Thread for M10 bolts is needed behind steel sheet that can't be reached once the machine is built. One part should serve two places on a concrete screed, 660 a year in all.

**Plow lip**, nine places: 3 mm sheet, 11 mm hole. The lip's free edge is 25 mm below the hole; a fold begins 27 mm above it. The bolt reaches 11 mm past the sheet.

**Boom roof**, two places: 8 mm sheet, 11 mm hole. Along the boom, a slot begins 28 mm from the hole. Across it, the nearest hose passes 21 mm from the hole's axis. A wire rope runs straight below, its top 14 mm under the sheet. The bolt reaches 9 mm past the sheet.

Bolts are tightened to about 25 kN and undone when blades or ropes are changed. Concrete and water get in at the plow.

The sheets are too thin to tap, and a loose nut could not be held. So each place gets a small tapped plate, welded on behind its hole. S355 welds well and holds a thread.

Thickness is settled in the roof: 10 mm leaves 4 mm above the rope. The shorter bolt engages 9 mm of it. If half the thread's cylinder is steel, 25,000 / (0.5 x π x 10 x 9) = 177 MPa in shear, under the 205 or so that S355 bears.

Width is settled there too: 32 mm leaves 5 mm to the hose. The other way it is 40 mm, so it ends 8 mm short of the slot and stays on the flat of the plow's lip. That leaves edges well outside the 11 mm hole for welding. Corners are rounded 5 mm. The blank is laser-cut and its single hole tapped M10.

The model, in FreeCAD:

```python
"""Nut plate."""

import FreeCAD as App
import Part
from FreeCAD import Vector

plate = Part.makeBox(32, 40, 10, Vector(-16, -20, 0))
corners = [e for e in plate.Edges if e.BoundBox.ZLength > 5]
plate = plate.makeFillet(5, corners)

hole = Part.makeCylinder(10 / 2, 10)

result = plate.cut(hole)
Part.show(result)
```
